Each leg of a seated display robot hangs on a post that stands on the steel seat plate and forms the fixed half of the hip hinge; two per robot make 100 a year. Taking the hip axis as datum, the plate's upper face is 47 mm below it, with holes for M5 screws from underneath 16 mm ahead and behind that stand 12 mm proud, and the thigh is clamped against the post's side by an M10 bolt over a 28 mm friction disc that slips at about 12 N m. A 10 mm pin in the thigh, 20 mm above the axis when the thigh is level, must be stopped when the thigh has risen 17 degrees or dropped 6, and the post stands in a slot of the thigh's cover 11.5 mm wide and 112 mm long.

The cover's slot allows 11.5 mm, so 9.53 mm plate leaves about 1 mm on each side. I laser-cut the post from 6061.

Its head is a 60 mm disc round a 10.2 mm bolt hole. The disc backs the friction disc and has room for the stop: an arc slot 10.2 mm wide at 20 mm radius, whose ends meet the pin at the two limits. Outside the slot 4.9 mm of metal is left.

Below the head the post is 50 mm wide and ends square on the seat plate. Two M5 threads, 14 mm deep, go into that edge and take the 12 mm of screw. When the hinge slips at 12 N m, the post tries to tip over its corner, 41 mm from the far screw, which then pulls with about 290 N. That is little for an M5 thread in aluminium, even with 2.3 mm of wall beside it.

CAD program (build123d, mm):

```python
"""Hip post, lying flat: the hip axis is z, y is up and the thigh points toward +x."""

import math
from build123d import *

class Sizes:
    def __init__(self, **sizes):
        self.__dict__.update(sizes)


HIP_Z = 55
PITCH = {2: 0.4, 2.5: 0.45, 3: 0.5, 4: 0.7, 5: 0.8, 6: 1, 8: 1.25, 10: 1.5}
CLEAR = {2: 2.2, 2.5: 2.9, 3: 3.4, 4: 4.5, 5: 5.5, 6: 6.6, 8: 9, 10: 10.2}
SEAT_PLATE = 7.94
LEG_BAR = 9.53
BAR_END = 60
STOP_R = 20
STOP_PIN = 10
HIP_RANGE = (-17, 6)
POST_SCREWS = (-16, 16)
Y = Vector(0, 1, 0)
CUT = Mode.SUBTRACT
STANDING = (Align.CENTER, Align.CENTER, Align.MIN)


def polar(r, angle, z=0):
    return Vector(r * math.cos(math.radians(angle)), r * math.sin(math.radians(angle)), z)


def rods(d, starts, way, length, mode=Mode.ADD):
    with Locations(*[Plane(Vector(p), z_dir=way) for p in starts]):
        Cylinder(d / 2, length, align=STANDING, mode=mode)


def holes(d, places, way, depth, kind="drill"):
    """A hole pattern. kind: drill, flat (counterbore), point (blind), ream, ream blind, tap (blind), tap through or sink (ISO 10642)."""
    return Sizes(d=d, places=[Vector(p) for p in places], way=Vector(way).normalized(), depth=depth, kind=kind)


def drill(patterns):
    for h in patterns:
        rods(CLEAR[h.d] if h.kind == "sink" else h.d, h.places, h.way, h.depth, CUT)
        if h.kind == "tap":
            rods(round(h.d - PITCH[h.d], 2), h.places, h.way, h.depth + 3 * PITCH[h.d], CUT)
        if h.kind == "ream blind":
            rods(round(h.d - 0.2, 1), h.places, h.way, h.depth + 1, CUT)
        if h.kind == "point":
            with Locations(*[Plane(p + h.way * h.depth, z_dir=h.way) for p in h.places]):
                Cone(h.d / 2, 0, 0.3 * h.d, align=STANDING, mode=CUT)
        if h.kind == "sink":
            with Locations(*[Plane(p, z_dir=h.way) for p in h.places]):
                Cone(1.12 * h.d, 0, 1.12 * h.d, align=STANDING, mode=CUT)


def stop_slot(centre, first, last):
    """Arc slot whose ends the stop pin meets at the two angles."""
    short = math.degrees(0.1 / STOP_R)
    a, m, b = (Vector(centre) + polar(STOP_R, t) for t in (min(first, last) + short, (first + last) / 2, max(first, last) - short))
    SlotArc(Edge.make_three_point_arc(a, m, b), STOP_PIN + 0.2, mode=CUT)


HIP_PIN = 90
HIP_POST = Sizes(height=HIP_Z - SEAT_PLATE, slot=[HIP_PIN - a for a in HIP_RANGE])


def post_holes(post):
    return [holes(5, [(x, -post.height, LEG_BAR / 2) for x in POST_SCREWS], Y, 14, "tap")]


post = HIP_POST
drilled = True

with BuildPart() as part:
    with BuildSketch():
        Circle(BAR_END / 2)
        Rectangle(BAR_END - 10, post.height, align=(Align.CENTER, Align.MAX))
        Circle(CLEAR[10] / 2, mode=CUT)
        stop_slot((0, 0), *post.slot)
    extrude(amount=LEG_BAR)
    drill(post_holes(post) if drilled else [])

result = part.part
```
